- Connects the end of a kit beam to an elbow piece, in line. Two of them hold the rail that ties a toy robot's arms together.
- Datum: the plane between beam and elbow.
- Beam side: the end face is at 0.1 mm. It has a counterbore of 7.2 × 0.9 mm, then a 6 mm hole that ends 3.1 mm from the datum, where it breaks into two 6 mm holes running crosswise, at right angles to each other and both centred at 5 mm.
- Elbow side: a square socket, 4.5 mm over the flats, with corners of 0.5 mm radius, from 0.1 to 10.5 mm. From 4.9 mm inward, ribs narrow it to 4.2 mm.
- Only handling loads. A child must be able to pull it from the beam with at most 30 N.
- 100,000 a year, for indoor use.

The two sides ask for different ends: a square shank for the socket and a snap for the beam. One acetal moulding does both, as acetal springs back after each use.

The shank is 4.4 mm over the flats and 9.8 mm long, so the elbow's ribs bite it by 0.1 mm a side. A 7 mm collar fills the beam's counterbore. Beyond it a 5.8 mm end carries lips of 6.7 mm, which spread into the crosswise holes just past 3.1 mm.

That end is only 3.9 mm long, too short for supple legs. The 2 mm slot therefore runs on through the collar and 2.6 mm into the shank. The legs become 6.5 mm long. By the cube of the length alone they would be (6.5/3.9)³ = 4.6 times softer; they gain well over that, as the added stretch in the shank is only 1.2 mm thick and does most of the bending. The slot stops before the elbow's ribs begin, so their grip does not squeeze it shut.

CAD program (CadQuery, mm):

```python
"""Axle pin. A square shank on +Z, and on -Z a short end whose lips snap into the first crossing of a beam's holes; the slot runs on into the shank."""

from math import radians, tan
import cadquery as cq

GAP = 0.1  # each piece stays this far inside its cell of the grid
PITCH = 10
BEAM = PITCH - 2 * GAP
PIN_D, PIN_BORE = 5.8, 3.8
COLLAR_D = 7
COLLAR_H = 1.8
LIP_D, LIP_TOP, LIP_LAND = 6.7, 0.5, 0.1  # LIP_TOP: from the tip to the top of the lip's ramp
LIP_RAMP = 45  # degrees from the axis, so that a child takes the kit apart again: every end goes in and comes out with 15 to 25 N
LIP_OVAL = (6.74, 5.9)  # seen from the tip; the legs close by 0.35 each
PIN_SLOT = 2
PIN_NECK = 2
AXLE_PIN_END, AXLE_PIN_ROOT, AXLE_PIN_BORE_Z = 4, 2.6, -1
AXLE_D, AXLE_FLATS, AXLE_LEAD = 5.8, 4.4, 0.4


def turned(profile):
    """A profile of (radius, z), revolved about Z."""
    return cq.Workplane("XZ").polyline(profile).close().revolve(360, (0, 0), (0, 1))


def lip(r, top):
    """The ramp from radius r up to a lip, and its land."""
    return [(r, top - (LIP_D / 2 - r) / tan(radians(LIP_RAMP))), (LIP_D / 2, top), (LIP_D / 2, top + LIP_LAND)]


def pin_end(length):
    """Outer profile from the collar to one tip, with a lip just short of the tip."""
    tip, r = length - GAP, PIN_D / 2
    return [(COLLAR_D / 2, COLLAR_H / 2), (r, COLLAR_H / 2), *lip(r, tip - LIP_TOP), (r, tip), (PIN_BORE / 2, tip)]


def split_end(root, tip):
    """The slot that frees the two legs of a pin, and the trim beyond its neck that leaves oval lips, which can close."""
    slot = cq.Workplane("XY", origin=(0, 0, tip)).box(PIN_SLOT, PITCH, root - tip, centered=(True, True, False))
    return (
        cq.Workplane("XY", origin=(0, 0, tip))
        .rect(PITCH, PITCH)
        .slot2D(*LIP_OVAL)
        .extrude(-PIN_NECK - tip)
        .union(slot)
    )


shank = (
    cq.Workplane("XY")
    .circle(AXLE_D / 2)
    .extrude(BEAM)
    .intersect(cq.Workplane("XY").rect(AXLE_FLATS, AXLE_FLATS).extrude(BEAM))
    .faces(">Z")
    .edges()
    .chamfer(AXLE_LEAD)
)

pin = (
    turned([(0, GAP), (COLLAR_D / 2, GAP), *[(r, -z) for r, z in pin_end(AXLE_PIN_END)], (PIN_BORE / 2, AXLE_PIN_BORE_Z), (0, AXLE_PIN_BORE_Z)])
    .union(shank)
    .cut(split_end(AXLE_PIN_ROOT, -AXLE_PIN_END))
)

result = pin
```
